Design the output shaft of a gearmotor that turns a press's suction drum; 1,000 a year. Zero is the gearmotor's mounting face, forward positive, in mm.

The drum's wheel needs a 20-tooth pinion, module 0.5, 20 degrees, 6 wide, ending at +29. The planet carrier, bore 6.5, sits at -22.9 to -15. Its hub rests on ball bearing 627, 7 bore, at -15 to -8. A bronze bush, bore 8 H7, runs from +1.5 to +13.5, with a 14 mm flange at its front.

The shaft goes in from the front, before the carrier. Forward thrust passes through the carrier to the bearing; backward thrust goes to the bush's flange through a 0.5 shim, with 0.1 end play. An M16x1 nut must pass over everything ahead of the bush.

It turns at 168 rpm both ways, with 0.6 Nm and 130 N sideways at the pinion. A jam doubles both. Paper dust surrounds the front.

The pinion's tooth roots measure 8.75 mm. On an 8 mm shaft, a separate pinion would have 0.4 mm of wall, so I cut it in one piece with the shaft. At 11 mm over the tips it passes through the nut.

In a jam the teeth take 1.2 / 0.005 = 240 N, about 240 / (6 x 0.5 x 0.32) = 250 MPa at their roots. That calls for 42CrMo4, turned, hobbed and hardened. The journal and the bearing seat are ground after hardening, which would spoil their fits. The 8 mm of plain shaft behind the pinion lies below the roots and lets the hob run out.

Diameters fall towards the rear: 7.975 mm in the bush, 7.005 mm in the bearing and a 6.54 mm knurl for the carrier. Each seat passes freely through the bores ahead of its own.

A groove at +14.1, 7 mm in diameter and 0.95 mm wide, takes a retaining ring against the shim. A jam bends it with 260 x 11.9 / 34 mm³ = 91 MPa, and its sharp corners make it the shaft's weakest place.

The part in FreeCAD (millimetres):

```python
"""Output shaft. Knurled seat for the carrier, bearing seat, journal, groove for the retaining ring, and drive pinion.

z = 0 is the shaft's rear end, 22.9 behind the mounting face; +z is forward.
A name in _Y is a place on the gearmotor's axis, from its rear face.
"""

from math import acos, cos, degrees, pi, radians, sin, tan
import FreeCAD as App
import Part
from FreeCAD import Vector

SLIP = 0.05
K5 = 0.005                                      # the inner rings turn, and are pressed on
F7 = 0.025                                      # off the journal, which runs in the bush
KNURLED = 0.04                                  # under a straight knurl, which is cut but drawn plain
EDGE = 0.3
STEP_EDGE = 0.2
MOTOR_L = 57
GROOVE_W = 1
SPIGOT_L = 5
B627 = (7, 22, 7, 11.8)
COVER_L = 12
ADAPTER_L = 6
FLANGE_L = SPIGOT_L + GROOVE_W
PRESSURE, BACKLASH = radians(20), 0.04          # each tooth is thinned so much: twice this in a mesh
PLANET_L = 6
CARRIER_L = 5
OUT_SEAT_D = 6.5
THRUST_T = 0.5
FLOAT = 0.3                                     # end play of each set of planets
GEAR_L = 47
RECESS_L = 14.5
OUT_FLANGE_L = 15                               # from the ball bearing's rear face to the mounting face
NOSE_L = 12
RING_ROOM = 1                                   # ahead of the ball bearing's inner ring
BUSH_FLANGE_T = 1.5
SHIM_T = 0.5
END_PLAY = 0.1
ECLIP_GROOVE = 7
ECLIP_T = 0.9
SHAFT_D, SHAFT_OUT, PINION_L = 8, 29, 6
JOURNAL_D = SHAFT_D - F7
PINION_MODULE, PINION_Z = 0.5, 20               # teeth of the shaft's head
COVER_Y = 20
CAN_Y = COVER_Y + COVER_L
CAN_L = MOTOR_L - COVER_L
FLANGE_Y = CAN_Y + CAN_L - SPIGOT_L
GEAR_Y = FLANGE_Y + FLANGE_L
RING_Y = GEAR_Y + ADAPTER_L
PLANET_ROOM = THRUST_T + PLANET_L + FLOAT
CARRIER_Y = RING_Y + PLANET_ROOM
STAGE2_Y = CARRIER_Y + CARRIER_L
OUT_CARRIER_Y = STAGE2_Y + PLANET_ROOM
OUT_FLANGE_Y = GEAR_Y + GEAR_L - RECESS_L
FACE_Y = OUT_FLANGE_Y + OUT_FLANGE_L
SHIM_Y = FACE_Y + NOSE_L + BUSH_FLANGE_T + END_PLAY
OUT_SEAT_L = OUT_FLANGE_Y - OUT_CARRIER_Y
JOURNAL_Z = OUT_SEAT_L + B627[2] + RING_ROOM
SHAFT_L = FACE_Y + SHAFT_OUT - OUT_CARRIER_Y
ECLIP_Z = SHIM_Y + SHIM_T - OUT_CARRIER_Y


def rod(d, start, end):
    """A cylinder on the axis."""
    return Part.makeCylinder(d / 2, end - start, Vector(0, 0, start))


def rims(part, *places):
    """The round edges at each (diameter, z)."""
    return [e for e in part.Edges if isinstance(e.Curve, Part.Circle) for d, z in places
            if abs(2 * e.Curve.Radius - d) < 1e-3 and abs(e.Curve.Center.z - z) < 1e-3]


def polar(r, angle):
    return Vector(r * cos(radians(angle)), r * sin(radians(angle)), 0)


def tip_d(module, teeth, shift=0):
    return module * (teeth + 2 + 2 * shift)


def gear_outline(module, teeth, shift=0, root=None, tip=None, thinned=BACKLASH):
    """Involute spur teeth, one of them on +x; root and tip are radii."""
    pitch = module * teeth / 2
    base = pitch * cos(PRESSURE)
    tip = tip or tip_d(module, teeth, shift) / 2
    root = root or tip - 2.25 * module
    thick = module * (pi / 2 + 2 * shift * tan(PRESSURE)) - thinned
    low = max(base, root)

    def half(r):
        roll = acos(base / r)
        return degrees(thick / 2 / pitch + tan(PRESSURE) - PRESSURE - tan(roll) + roll)

    def flank(a, side):
        curve = Part.BSplineCurve()
        curve.interpolate([polar(r, a + side * half(r)) for r in radii])
        return curve.toShape()

    def arc(r, start, end):
        return Part.makeCircle(r, Vector(0, 0, 0), Vector(0, 0, 1), start, end)

    radii = [low + (tip - low) * (i / 4) ** 1.5 for i in range(5)]
    step, foot = 360 / teeth, half(low)
    edges = []
    for a in (n * step for n in range(teeth)):
        if root < base:
            edges.append(Part.makeLine(polar(root, a - foot), polar(base, a - foot)))
        edges.append(flank(a, -1))
        edges.append(arc(tip, a - half(tip), a + half(tip)))
        edges.append(flank(a, 1))
        if root < base:
            edges.append(Part.makeLine(polar(base, a + foot), polar(root, a + foot)))
        edges.append(arc(root, a + foot, a + step - foot))
    return Part.Face(Part.Wire(edges))


PINION_START = SHAFT_L - PINION_L
shaft = rod(OUT_SEAT_D + KNURLED, 0, OUT_SEAT_L).multiFuse([
    rod(B627[0] + K5, OUT_SEAT_L, JOURNAL_Z),
    rod(JOURNAL_D, JOURNAL_Z, ECLIP_Z),
    rod(ECLIP_GROOVE, ECLIP_Z, ECLIP_Z + ECLIP_T + SLIP),
    rod(JOURNAL_D, ECLIP_Z + ECLIP_T + SLIP, PINION_START),
]).removeSplitter()
shaft = shaft.makeChamfer(EDGE, rims(shaft, (OUT_SEAT_D + KNURLED, 0)))
shaft = shaft.makeChamfer(STEP_EDGE, rims(shaft, (B627[0] + K5, OUT_SEAT_L), (JOURNAL_D, JOURNAL_Z)))

pinion = gear_outline(PINION_MODULE, PINION_Z).extrude(Vector(0, 0, PINION_L))
pinion.translate(Vector(0, 0, PINION_START))

result = shaft.fuse(pinion).removeSplitter()
Part.show(result)
```
